- Job: gives one deck screw a thread near the inner edge of a vehicle's front deck panel.
- Datum: the screw's axis, at the underside of the deck panel.
- The panel is 3.4 mm thick, and its edge lies 34 mm behind the axis. The screw is a countersunk M5 × 16.
- Support: the vertical face of a steel cross tube, 31.75 mm square with a 1.6 mm wall, 22.1 mm behind the axis. The tube's top is level with the panel's underside, and its corners are rounded to 2.5 mm.
- Load: a crew member's foot on the panel at the screw, 1,000 N downward.
- Exposed to rain and mud through the deck's gaps.
- 50 a year.

The panel laps the tube by only 12 mm, too little for an 11 mm screw head with sound metal round it. The thread has to stand out in front of the tube, so I make a small cantilever.

S355 plate welds directly to the steel tube. I laser cut it 24 mm wide, with a round nose about the hole and a straight tail that ends on the tube's face. At 6.35 mm thick it gives the M5 thread more than one diameter of engagement, so no nut is needed where nobody can reach one. The screw passes right through.

The foot bends the root with 1,000 × 22.1 = 22.1 N·m. The section modulus is 24 × 6.35² / 6 = 161 mm³, which gives 137 MPa against a yield of 355. That counts on the full thickness, but the tube's rounded corner leaves only 6.35 − 2.5 = 3.85 mm of the tail against flat steel. Joined there alone, the root would see 22,100 / (24 × 3.85² / 6) = 373 MPa and yield. So the lug is welded along its underside and also along its top, where the weld fills the groove over the corner and is ground flush so that the panel lies flat. The hole is tapped after welding, so heat and spatter can't spoil the thread.

CAD program (CadQuery, mm):

```python
"""Deck lug. Round its tapped hole; it reaches back to the cross tube."""

import cadquery as cq

TUBE = 31.75
DECK_Y = 90
PANEL_L = 1386
DECK_GAP = 8
DECK_LUG_Y = -645  # the screws along the front deck's inner edge
EAR_T = 6.35
SEAM_Y = [DECK_Y + way * (PANEL_L + DECK_GAP) / 2 for way in (-1, 1)]

reach = SEAM_Y[0] - TUBE / 2 - DECK_LUG_Y

lug = (
    cq.Workplane("XY")
    .moveTo(-12, 0)
    .threePointArc((0, -12), (12, 0))
    .lineTo(12, reach)
    .lineTo(-12, reach)
    .close()
    .moveTo(0, 0)
    .circle(2.5)
    .extrude(-EAR_T)
)

result = lug
```
